- Carries a gate valve's turning shaft into the vacuum (1e-7 mbar to 2 bar absolute) and holds its bearings.
- Heights count from the top of the body's boss. Its 50 mm bore goes down 44 mm to the vacuum. Two M5 holes lie on a 60 mm circle.
- Shaft: 25 mm journal up to -34, then 20 mm. Two 6004 bearings (42 x 12 mm) start at -34 and -9, with a spacer between; a 42 mm circlip holds them.
- Seals: FKM O-rings 45 x 3 and 24.5 x 3 mm.
- The actuator housing centres on this part at 70 mm. Its cavity narrows to 57 mm, square to the M5 holes' line.
- Above turns the pinion: a 36 mm hub from 6, teeth from 17. M5 heads are 5 mm high.
- Stall: 3.75 kN sideways at 27. A bush in the actuator housing, from 43 to 49 and with 0.15 mm play, then props the shaft.
- Bake 150 °C; 200,000 cycles of 125°; 600 a year.

- **One turned piece:** 304 suits vacuum and baking. Bearing seat and seal bore can be cut in one chucking, which keeps the journal central in its O-ring.
- **Seals at the inner end:** both grooves are centred 4.5 mm from the vacuum face, so the bearings stay on the air side. The roots, 45.3 and 29.8 mm, squeeze the 3 mm cords by 22% outside and 20% on the shaft.
- **Bearing seat:** 41.99 mm, with the circlip groove above it. Ignoring any other support, the rack loads the upper bearing with 3.75 × 55/25 = 8.25 kN, or 8,250/(42 × 12) = 16 MPa on the seat. The seat bears that, but a 6004 is rated for only about 5 kN at rest: the bush above the pinion must take at least (8.25 − 5) × 25/74 = 1.1 kN. A 36 mm recess, 1 mm deep, under the lower bearing frees its inner ring.
- **Flange:** 8 mm thick, which leaves 4 mm between the screw heads and the pinion's teeth. Its 69.94 mm round ends centre the housing. Milled flats 52 mm apart clear the narrow cavity by 2.5 mm a side.

CAD program (build123d, mm):

```python
"""Feedthrough. Heights count from the middle plane of the valve's body: the boss's top is at 72, the vacuum face at 28."""

from math import cos, radians, sin
from build123d import *

BOSS_Z = 72
JOURNAL_D = 25
BEARING_D, BEARING_W, BEARING_Z = 42, 12, (38, 63)  # 6004
FEED_D, FEED_FLANGE, FEED_FLATS, FEED_PCD = 50, 70, 52, 60
FEED_Z, FEED_SEAL_Z, FEED_TOP = 28, 32.5, 80
PINION_Z = BEARING_Z[1] + BEARING_W
DRUM_TURN = 10
SEAL_SLOT, SHAFT_SEAL_D, FEED_SEAL_D = 4, 29.8, 45.3
BEARING_CLIP = (44.5, PINION_Z + 1.85 / 2, 1.85)
UP = (Align.CENTER, Align.CENTER, Align.MIN)


def circle_of(radius, count, start=0):
    return [(radius * cos(radians(start + k * 360 / count)), radius * sin(radians(start + k * 360 / count))) for k in range(count)]


FEED_SCREWS = circle_of(FEED_PCD / 2, 2, DRUM_TURN + 90)


def turned(*points):
    """A profile of (radius, z), revolved about z."""
    with BuildPart(mode=Mode.PRIVATE) as part:
        with BuildSketch(Plane.XZ):
            with BuildLine():
                Polyline(*points, close=True)
            make_face()
        revolve()
    return part.part


def groove(r, root_d, z, width):
    """Profile points of a square groove about z, rising."""
    return [(r, z - width / 2), (root_d / 2, z - width / 2), (root_d / 2, z + width / 2), (r, z + width / 2)]


r, flange, bore, seat = FEED_D / 2 - 0.03, FEED_FLANGE / 2 - 0.03, JOURNAL_D / 2 + 0.1, BEARING_D / 2 - 0.006  # seat M7
with BuildPart() as feed:
    add(turned((bore, FEED_Z), (r - 0.5, FEED_Z), (r, FEED_Z + 1), *groove(r, FEED_SEAL_D, FEED_SEAL_Z, SEAL_SLOT), (r, BOSS_Z), (flange, BOSS_Z),
               (flange, FEED_TOP - 1), (flange - 1, FEED_TOP), (seat + 0.5, FEED_TOP), (seat, FEED_TOP - 1), *groove(seat, *BEARING_CLIP)[::-1],
               (seat, BEARING_Z[0]), (18, BEARING_Z[0]), (18, BEARING_Z[0] - 1), (bore, BEARING_Z[0] - 1), *groove(bore, SHAFT_SEAL_D, FEED_SEAL_Z, SEAL_SLOT)[::-1]))
    Box(FEED_FLATS, FEED_FLANGE, FEED_TOP, rotation=(0, 0, DRUM_TURN), align=UP, mode=Mode.INTERSECT)
    with Locations((0, 0, FEED_TOP)), Locations(FEED_SCREWS):
        Hole(2.75, FEED_TOP - BOSS_Z)

result = feed.part
```
